We need a renewable cushion for the end-stop lugs of a robot's lower arm: two per robot, 3,000 a year.

Take the middle of the lug's root as datum. The cast lug is 34 mm thick along the blow, 26 mm wide and 17 mm high, with 1.5° draft. Its end face has an M6 thread 5.5 mm to one side of the middle, across the width. A hole for a 6 mm gauge pin lies 6.5 mm to the other side and must stay usable with the cushion on.

Blows come on both flanks, each 26 mm wide, from a flat block or a round peg of 28 mm. Slow touches are normal; a runaway brings up to 70 kN, which the lug itself can bear. The stop should be met while the flank is still 7 to 10 mm away. Beyond the lug's end 9 mm is free, screw head included. Expect spatter and oil.

At 70 kN the pressure is 70,000 / (26 × 17) = 158 MPa even if the blow spreads over the whole flank, and more under the round peg. No elastomer survives that. The cap therefore only softens ordinary touches and is replaced after a runaway.

Hard polyurethane, injection moulded, suits a small tough part at 3,000 a year. Two cheeks, 8 mm thick at their tips, cover the struck flanks. The other two sides stay open, as nothing hits them. A 3 mm floor joins the cheeks over the lug's end and leaves 6 mm for a button head.

The lug sits between the cheeks and takes the blow, so the one M6 screw merely keeps the cap on. Its hole is 6.6 mm; the gauge pin passes through one of 7 mm. The slot has the lug's own 1.5° draft and the outside has 3°, so the mould parts at the cheek tips and opens in a straight line.

CAD program (build123d, mm):

```python
"""Arm buffer."""

import math
from collections import namedtuple
from build123d import *

DRAFT = 1.5
SHUT_OFF = 3  # degrees, where the halves of a mould close on each other
Cap = namedtuple("Cap", "lug width height cheek m screw_y pin_y")  # the lug's thickness, width and height; the cap's cheeks, screw and pin hole
ARM_CAP = Cap(34, 26, 17, 8, 6, -5.5, 6.5)
CAP_FLOOR = 3
ZERO_PIN = 6
Thread = namedtuple("Thread", "pitch clear head key button")
METRIC = {3: Thread(0.5, 3.4, 5.5, 2.5, 5.7), 4: Thread(0.7, 4.5, 7, 3, 7.6), 5: Thread(0.8, 5.5, 8.5, 4, 9.5), 6: Thread(1, 6.6, 10, 5, 10.5),
          8: Thread(1.25, 9, 13, 6, 14), 10: Thread(1.5, 11, 16, 8, 17.5), 12: Thread(1.75, 13.5, 18, 10, 21)}
Z = Vector(0, 0, 1)
CUT, HERE = Mode.SUBTRACT, Location()


def polar(r, angle):
    return r * math.cos(math.radians(angle)), r * math.sin(math.radians(angle))


def spot(place, *point):
    return (place * Location(Vector(*point))).position


def aim(place, way):
    return spot(place, way) - place.position


def arcs(circles, inset=0):
    """The face inside arcs (x, y, radius) that tangents join, counter-clockwise; a negative radius is hollow."""
    circles = [(Vector(x, y), r - inset) for x, y, r in circles]
    outward = []
    for (a, ra), (b, rb) in zip(circles, circles[1:] + circles[:1]):
        outward.append(math.degrees(math.atan2((b - a).Y, (b - a).X) - math.acos((ra - rb) / (b - a).length)))
    with BuildSketch() as sketch:
        with BuildLine():
            for k, (centre, r) in enumerate(circles):
                start, end, (after, r_after) = outward[k - 1], outward[k], circles[(k + 1) % len(circles)]
                turn = (end - start) % 360 - 360 * (r < 0)
                if r:
                    ThreePointArc(*(centre + Vector(polar(r, start + turn * f)) for f in (0, 0.5, 1)))
                Line(centre + Vector(polar(r, end)), after + Vector(polar(r_after, end)))
        make_face()
    return sketch.sketch


def corners(points, inset=0):
    """The face inside corners (x, y, radius), counter-clockwise."""
    circles = []
    for k, (x, y, r) in enumerate(points):
        here = Vector(x, y)
        a, b = (here - Vector(points[k - 1][:2])).normalized(), (Vector(points[(k + 1) % len(points)][:2]) - here).normalized()
        side = math.copysign(1, a.cross(b).Z)
        r = side * max(r - side * inset, min(r, 4))
        centre = here + Z.cross(a + b) * ((r + inset) / (1 + a.dot(b)))
        circles.append((centre.X, centre.Y, r))
    return arcs(circles)


def oblong(x0, x1, y0, y1, r=0):
    return corners([(x0, y0, r), (x1, y0, r), (x1, y1, r), (x0, y1, r)])


def centred(size, r=0):
    return oblong(-size[0] / 2, size[0] / 2, -size[1] / 2, size[1] / 2, r)


def discs(d, *points):
    with BuildSketch() as sketch:
        with Locations(*(tuple(p)[:2] for p in points or [(0, 0)])):
            Circle(d / 2)
    return sketch.sketch


def pad(sketch, z0, z1, on=HERE, mode=Mode.ADD):
    """Extrudes a sketch from z0 to z1 of a place."""
    extrude(on * Pos(0, 0, z0) * sketch, amount=z1 - z0, dir=aim(on, Z), mode=mode)


def drafted(sketch, z0, z1, edge=0, draft=DRAFT):
    """A solid that narrows from the sketch at z0 to z1, where its edge is rounded."""
    with BuildPart() as solid:
        extrude(sketch, amount=abs(z1 - z0), dir=Z, taper=draft)
        if edge:
            fillet(solid.faces().sort_by(Axis.Z)[-1].edges(), edge)
    return (solid.part if z1 > z0 else solid.part.mirror(Plane.XY)).solid().translate((0, 0, z0))


def stop_lug(cap, more=0):
    """The lug under a cap, with its root at the origin; more widens it along y. At 70 kN, a runaway at full speed, it is stressed to 130 MPa."""
    return drafted(oblong(-cap.lug / 2, cap.lug / 2, -cap.width / 2, cap.width / 2 + more), 0, cap.height)


def cap_body(cap):
    return drafted(centred((cap.lug + 2 * cap.cheek, cap.width), 2), 0, cap.height + CAP_FLOOR, 1, SHUT_OFF)


cap = ARM_CAP

with BuildPart() as piece:
    add(cap_body(cap))
    add(Pos(0, -2, 0) * stop_lug(cap, 4), mode=CUT)
    pad(discs(METRIC[cap.m].clear, (0, cap.screw_y)), 0, cap.height + CAP_FLOOR, mode=CUT)
    if cap.pin_y:
        pad(discs(ZERO_PIN + 1, (0, cap.pin_y)), 0, cap.height + CAP_FLOOR, mode=CUT)

result = piece.part
```
